- Hangs a spraying drone's tank on its legs. Four carry the tank and two more ride on the legs as spares: 1,800 a year.
- Datum: the leg's axis at the part's mid-height; z up the leg.
- Leg: a plain 20 mm tube, without holes here.
- Tank: a flat skin parallel to the leg, 25.5 mm from its axis. An M6 thread sits in it, 20 mm to the side of the leg, in a metal insert with a flush 13 mm flange. The tank's shrinkage may put it 1.5 mm off. The M6 button-head screw goes in with a washer 12 mm across and 6.4 mm in the bore.
- The thread lies forward of some legs and aft of others; one version should serve both.
- Clamping must not pull on the tank's soft wall.
- Load: about 130 N down the leg at a 3 g landing.
- Pesticides, sun, vibration.

With no hole in the leg, the part must grip by friction: a slit collar, 32 mm long with 3 mm walls, closed by two M3 screws through ears. At a friction of 0.15, 130 N needs about 220 N from each screw. Nylon creeps, so the screws should be checked after the first weeks.

From the collar a lug reaches to the tank and ends in an eye 20 mm to the side. The M6 screw sits deep in that eye on a 4 mm floor. Its hole is smaller than the 13 mm flange. The floor therefore bears on the insert and not on the tank's wall.

The eye takes the 1.5 mm of scatter across the leg; along the leg, the collar can slide. The hole is 9 mm at its narrow end, so the screw can shift 1.5 mm in it. The cup is 14.7 mm at its floor. There the washer can shift 1.35 mm and the screw 0.2 mm in the washer, 1.55 mm in all. With 9 mm and 13.4 mm at their wide ends instead, draft would narrow the hole to 8.5 mm and the cup to 12.6 mm, and the screw could shift only 0.5 mm. The eye is 21 mm across, which leaves a 2.8 mm wall round the cup. The cup also cuts 0.7 mm into the collar's side, so that the washer can pass; the collar's wall is 2.3 mm there.

The part is symmetrical about its mid-height, so turning it over points the eye the other way.

It is injection moulded in PA6-GF30. The lug is hollowed to 3 mm walls to avoid sinks. The eye's mouth slants, and the collar is bored to 20 mm afterwards.

The model, in CadQuery:

```python
"""Leg bracket. A slit collar along z with two round ears. Its lug lies on the tank, and the tank's screw sits deep in the lug's eye."""

import math
import cadquery as cq

M3_CLEAR = 3.4
LEG_D = 20
BRACKET_D = 26
BRACKET_L = 32
BRACKET_REACH = 25.5
BRACKET_SCREW, BRACKET_EYE, BRACKET_CUP, BRACKET_PAD, BRACKET_SLOPE = 20, 21, 14.7, 4, 35  # the eye beside the leg, its cup for the tank's screw, measured at the floor, and the slant of its mouth
BRACKET_WALL, PINCH_X, PINCH_Z, PINCH_EAR, PINCH_W, SLIT = 3, 16, 8, 9, 10, 2
BRACKET_HOLE = 9  # at its narrow end, on the tank


def polar(radius, angle):
    return radius * math.cos(math.radians(angle)), radius * math.sin(math.radians(angle))


def slope(length, angle):
    """The sideways run of a drafted face over a length."""
    return length * math.tan(math.radians(angle))


def post(foot_d, start, end, draft):
    """A drafted round boss on the screw's axis, from start to end along x."""
    return (
        cq.Workplane("YZ", origin=(start, -BRACKET_SCREW, 0))
        .circle(foot_d / 2)
        .extrude(end - start, taper=draft)
    )


def bracket_lug(inset=0.0):
    """The section of the lug that reaches to the tank: round behind the leg, and round again at the eye."""
    root, eye = BRACKET_D / 2 - 0.3 - inset, BRACKET_EYE / 2 - inset
    root_x, root_y = polar(root, 100)
    eye_x, eye_y = polar(eye, 100)
    wire = (
        cq.Workplane("XY")
        .moveTo(root_x, -root_y)
        .threePointArc((root, 0), (root_x, root_y))
        .lineTo(eye_x - BRACKET_SCREW, eye_y)
        .threePointArc((-BRACKET_SCREW - eye, 0), (eye_x - BRACKET_SCREW, -eye_y))
        .close()
        .val()
    )
    return cq.Sketch().face(wire)


def bracket_hollow(inset=0.0):
    """The section of the hollow between the leg and the eye."""
    return (
        bracket_lug(BRACKET_WALL + inset)
        .push([(-BRACKET_SCREW, 0)])
        .circle(BRACKET_EYE / 2 - 0.4 + inset, mode="s")
        .reset()
        .clean()
        .vertices("<X")
        .fillet(1 - inset)
        .reset()
    )


r, end, tip = BRACKET_D / 2, BRACKET_L / 2, PINCH_X + PINCH_EAR / 2

# Round ear, its two flanks drafted towards the tip
ear_profile = (
    cq.Sketch()
    .polygon([
        (5, -PINCH_EAR / 2 - 0.3),
        (tip, -PINCH_EAR / 2),
        (tip, PINCH_EAR / 2),
        (5, PINCH_EAR / 2 + 0.3),
        (5, -PINCH_EAR / 2 - 0.3),
    ])
    .vertices()
    .fillet(PINCH_EAR / 2 - 0.1)
    .reset()
)
wide = PINCH_W / 2 + slope(PINCH_X, 0.6)
narrow = PINCH_W / 2 - slope(tip + 1 - PINCH_X, 0.6)
flanks = (
    cq.Workplane("XY")
    .polyline([(0, -wide), (tip + 1, -narrow), (tip + 1, narrow), (0, wide)])
    .close()
    .extrude(PINCH_EAR, both=True)
)
ear = cq.Workplane("XZ").placeSketch(ear_profile).extrude(PINCH_W, both=True).intersect(flanks)

# Lug, narrowing towards the tank, with its slanted mouth
lug = (
    cq.Workplane("YZ", origin=(-BRACKET_REACH, 0, 0))
    .placeSketch(
        bracket_lug(slope(BRACKET_REACH, 1)),
        bracket_lug().moved(cq.Location((0, 0, BRACKET_REACH))),
    )
    .loft()
)
mouth_y = -BRACKET_D / 2 - 0.5
mouth = (
    cq.Workplane("XY")
    .polyline([
        (slope(1, BRACKET_SLOPE), mouth_y + 1),
        (-slope(BRACKET_REACH, BRACKET_SLOPE), mouth_y - BRACKET_REACH),
        (slope(1, BRACKET_SLOPE), mouth_y - BRACKET_REACH),
    ])
    .close()
    .extrude(BRACKET_D, both=True)
)
depth = BRACKET_REACH - BRACKET_PAD
hollow = (
    cq.Workplane("YZ", origin=(-BRACKET_REACH, 0, 0))
    .placeSketch(
        bracket_hollow(),
        bracket_hollow(slope(depth, 1)).moved(cq.Location((0, 0, depth))),
    )
    .loft()
)

collar = cq.Workplane("XY").cylinder(BRACKET_L, r).edges("%CIRCLE").chamfer(1)
part = lug.cut(mouth).cut(hollow).union(collar)

# Cup and hole widen away from the tank; the cup also cuts into the collar's side, so that the washer can pass
part = part.cut(post(BRACKET_CUP, BRACKET_PAD - BRACKET_REACH, r, -1))
part = part.cut(post(BRACKET_HOLE, -BRACKET_REACH, 0, -0.6))

for z in (PINCH_Z, -PINCH_Z):
    part = part.union(ear.translate((0, 0, z)))

# Bore for the leg, with a lead-in at both ends
bore = LEG_D / 2
seat = (
    cq.Workplane("XZ")
    .polyline([
        (0, -end),
        (bore + 0.6, -end),
        (bore, 1 - end),
        (bore, end - 1),
        (bore + 0.6, end),
        (0, end),
    ])
    .close()
    .revolve(360, (0, 0, 0), (0, 1, 0))
)
slit = (
    cq.Workplane("XY")
    .polyline([
        (0, -SLIT / 2 + 0.2),
        (tip + 1, -SLIT / 2 - 0.1),
        (tip + 1, SLIT / 2 + 0.1),
        (0, SLIT / 2 - 0.2),
    ])
    .close()
    .extrude(end, both=True)
)
screws = (
    cq.Workplane("XZ")
    .pushPoints([(PINCH_X, PINCH_Z), (PINCH_X, -PINCH_Z)])
    .circle(M3_CLEAR / 2)
    .extrude(PINCH_W, both=True)
)

result = part.cut(seat).cut(slit).cut(screws)
```
